Please design the upright that holds a flash barrier between two welding stations. The barrier is a 4 mm steel sheet of about 16 kg that stands out 590 mm into the cell. It bolts on with three M6 screws at 845, 1,165 and 1,485 mm above the floor, on one vertical line.

The upright stands between two horizontal rails, both 50 mm deep: the lower one's top is at 445, the upper one's underside at 1,752. The barrier's mounting face must be flush with the rails' inner face. A wall panel covers the outside, and its folded rims reach 18 mm into the rails' depth, which leaves 32. Somebody may lean on the barrier's free edge with 300 N sideways. One goes into each cell, 60 a year.

With 32 mm of depth behind the rims, a 30 mm square tube fits and leaves 2 mm clear. It is S235 with a 3 mm wall, sawn to 1,307 mm to stand between the rails, where it is welded at both ends.

Twist is the load that matters most. 300 N at 605 mm from the tube's axis is 182 N m. Even if one end took all of it, the closed tube would see 182,000 / (2 × 27² × 3) = 42 MPa. A flat bar or an angle would be far softer in twist, and the barrier's edge would swing.

The three barrier screws have no access from behind once the panel is on. The inner face therefore gets three countersunk 9 mm holes for M6 blind rivet nuts, set after painting.

The model, in CadQuery:

```python
"""Barrier stud, upright along z. The origin is in the tube's middle, 1,098.5 mm above the floor, and +y looks into the cell."""

import cadquery as cq

POST = 50
PANEL_LOW = 445
PANEL_HIGH = 1752
PANEL_RIM = 20
BARRIER_Z = 1165
BARRIER_SCREWS = (-320, 0, 320)
RIVET_NUT = (9, 11)  # M6, for the tubes' thin walls: hole, countersunk head

WIDTH = POST - PANEL_RIM
WALL = 3
LENGTH = PANEL_HIGH - PANEL_LOW
MIDDLE = (PANEL_LOW + PANEL_HIGH) / 2

bore = (
    cq.Workplane("XY")
    .box(WIDTH - 2 * WALL, WIDTH - 2 * WALL, LENGTH)
    .edges("|Z")
    .fillet(0.5 * WALL)
)
tube = cq.Workplane("XY").box(WIDTH, WIDTH, LENGTH).edges("|Z").fillet(1.5 * WALL).cut(bore)

# The holes are given by their height above the floor
hole, head = RIVET_NUT
rivet_nuts = [(BARRIER_Z + z - MIDDLE, 0) for z in BARRIER_SCREWS]

result = (
    tube.copyWorkplane(cq.Workplane("ZX", origin=(0, WIDTH / 2, 0)))
    .pushPoints(rivet_nuts)
    .cskHole(hole, head, 90, depth=2 * WALL)
)
```
